The first finger of a robot hand needs an end piece that meets the thumb and pinches leaves and labels. It hinges on a 2 mm pin through a tongue 6.4 mm thick and 6.8 mm round at its end. A second 2 mm pin, 5 mm from the first on the side away from the thumb, steers it through some 30° as the hand closes. Both pins run on through the other three fingertips and are held by a clip at each end. On the side toward the thumb it carries a rubber pad, 7 x 12 and 2.5 thick, reaching to 20 mm from the hinge. The finger behind it is 15 mm high and 14 deep. The pinch is about 3 N, and three times that if the servo stalls. It must be quick to replace. A year's build takes 40.

At stall, 9 N in the middle of the pad, 14 mm out, turns the tip with 126 N mm. The link on the steering pin pushes some 20° off square, which leaves a lever of 4.7 mm. The pin holds the tip with 27 N, which over 7.8 mm of bore is under 2 MPa. Printed resin is strong enough for this and sharp enough for 2.1 mm pin holes. It is printed tip up.

- The tip reaches 20 mm beyond the hinge, is 27.2 mm long overall and tapers from 14 to 4.5 mm deep. That taper is all on the back, so the pad's side stays flat to the end and the point can slip behind a leaf.
- A 7 mm slot takes the tongue with 0.3 mm each side. It is cut at two angles, so the tongue stays clear as the tip turns.
- The pad sits in a 0.5 mm deep seat, which places it for gluing.
- Both pin holes are plain and open at each end, so with one clip off each pin, the pins slide out and the tip comes off.

The part in FreeCAD (millimetres):

```python
"""Short fingertip."""

import math

import FreeCAD as App
import Part
from FreeCAD import Vector

SLIDE = 0.2
PAD_T, PAD_SEAT, FINGER_PAD = 2.5, 0.5, (7, 12)  # rubber pads, each in a shallow seat
FINGER_T = 14
FINGER_H = 15
FINGER_EDGE = 4
TIP_BEND = 18
SHORT_TIP = (20, FINGER_H, 12)
LONG_TIP = (24, FINGER_H, 9)
SIDE_PLAY = 0.3
JOINT_R = 7.2
TONGUE_R = 3.4
TONGUE_H = 6.4
PIN_SEAT = 2.1
CURL_R = 5
CURL_ANGLE = -5
TIP_BACK = 10
ORIGIN, X_AXIS, Z_AXIS = Vector(0, 0, 0), Vector(1, 0, 0), Vector(0, 0, 1)


def across(y):
    """The plane at y, with sketch coordinates x, z; it extrudes toward the front."""
    return App.Placement(Vector(0, y, 0), App.Rotation(X_AXIS, 90))


TIP_PAD_SEATS = {length: Vector(0, FINGER_PAD[1] / 2 - length, FINGER_T / 2 - PAD_SEAT) for length in (SHORT_TIP[0], LONG_TIP[0])}
CURL_PIN = App.Rotation(Z_AXIS, CURL_ANGLE + TIP_BEND).multVec(Vector(CURL_R, 0, 0))  # in the fingertip
TIP_PINS = [ORIGIN, Vector(0, CURL_PIN.y, -CURL_PIN.x)]


def block(x0, x1, y0, y1, z0, z1):
    """A box between those limits."""
    return Part.makeBox(x1 - x0, y1 - y0, z1 - z0, Vector(x0, y0, z0))


def boss(point, d, x0, x1):
    """A cylinder along x through the point, from x0 to x1."""
    return Part.makeCylinder(d / 2, x1 - x0, point + Vector(x0, 0, 0), X_AXIS)


def rounded_section(plane, centre, width, height, radius):
    a, b = width / 2 - radius, height / 2 - radius
    arcs = []
    for i, (x, y) in enumerate([(a, b), (-a, b), (-a, -b), (a, -b)]):
        points = []
        for angle in (90 * i, 90 * i + 45, 90 * i + 90):
            t = math.radians(angle)
            points.append(plane.multVec(Vector(centre[0] + x + radius * math.cos(t), centre[1] + y + radius * math.sin(t), 0)))
        arcs.append(points)
    edges = []
    for arc, following in zip(arcs, arcs[1:] + arcs[:1]):
        edges.append(Part.Arc(*arc).toShape())
        edges.append(Part.LineSegment(arc[2], following[0]).toShape())
    return Part.Wire(edges)


def pad_seat(point, size):
    section = rounded_section(App.Placement(point, App.Rotation()), (0, 0), size[0] + SLIDE, size[1] + SLIDE, 1)
    return Part.Face(section).extrude(Vector(0, 0, PAD_T))


def fingertip(length, high, point, padded=True):
    """Its pins lie along x, it points along -y, and its pad faces +z."""
    rows = [(0, high, FINGER_T, 0, FINGER_EDGE - 1), (length / 2, high, FINGER_T, 0, FINGER_EDGE - 1), (length, point, 4.5, (FINGER_T - 4.5) / 2, 1.8)]
    joint = boss(TIP_PINS[0], 2 * JOINT_R, -high / 2, high / 2)
    joint.rotate(ORIGIN, X_AXIS, 90)  # the cylinder's seam lies inside the finger
    joint = joint.makeFillet(2, [e for e in joint.Edges if isinstance(e.Curve, Part.Circle)])
    finger = Part.makeLoft([rounded_section(across(-s), (0, z), w - 0.2, t, r) for s, w, t, z, r in rows], True, True)
    tip = joint.fuse(finger).removeSplitter()
    slot, deep = TONGUE_H / 2 + SIDE_PLAY, TONGUE_R + 1
    for bend in (TIP_BEND, -TIP_BACK):
        room = block(-slot, slot, -deep if bend > 0 else 0, FINGER_T, -deep, FINGER_T)
        tip = tip.cut(room.rotated(ORIGIN, X_AXIS, bend))
    for pin in TIP_PINS:
        tip = tip.cut(boss(pin, PIN_SEAT, -FINGER_H, FINGER_H))
    if padded:
        tip = tip.cut(pad_seat(TIP_PAD_SEATS[length], FINGER_PAD))
    return tip.removeSplitter()


result = fingertip(*SHORT_TIP)
Part.show(result)
```
